A small crank handwheel is keyed to a 15 mm shaft end and must be held there endwise.

- The shaft stops 1 mm below the handwheel's face. It has an M6 thread in its end, for a cap screw with a 10 mm head.
- The handwheel's keyway is open at the face and reaches 9.8 mm from the axis.
- The flat boss around the bore is about 36 mm across.
- The part must pull the handwheel against a shoulder on the shaft, keep the key in, and withstand a 100 N pull by hand.
- It comes off whenever the bearings behind the handwheel are reset.

The screw's 10 mm head would drop into the 15 mm bore, so something must bridge it. The washer is 20 mm in diameter. That rests it on the boss nearly all round and covers the keyway, which ends 9.8 mm from the axis, except for about 0.1 mm at its two corners.

Because the shaft stops 1 mm short, the washer presses on the handwheel and not on the shaft. The 6.6 mm hole clears the M6 screw.

It is 3 mm thick, since it must span an open bore. It is turned from free-cutting bar and blackened, with a 0.5 mm chamfer on the outer edge where hands pass.

CAD program (build123d, mm):

```python
"""Handwheel washer."""

from build123d import *

CLEARANCE = {4: 4.5, 5: 5.5, 6: 6.6, 8: 9, 12: 12.5}
EDGE = 0.5
WASHER_H = 3
END_WASHER_D = 20


def half_section(*corners):
    """Half a turned section through (diameter, z) corners; a third number chamfers that corner, or rounds it if negative."""
    with BuildSketch(Plane.XZ) as section:
        Polygon(*[(d / 2, z) for d, z, *_ in corners], align=None)
        for d, z, size in (corner for corner in corners if len(corner) == 3):
            (chamfer if size > 0 else fillet)(section.vertices().sort_by_distance((d / 2, z, 0))[0], abs(size))
    return section.sketch


with BuildPart() as washer:
    revolve(half_section((CLEARANCE[6], 0), (END_WASHER_D, 0), (END_WASHER_D, WASHER_H, EDGE), (CLEARANCE[6], WASHER_H)), Axis.Z)

result = washer.part
```
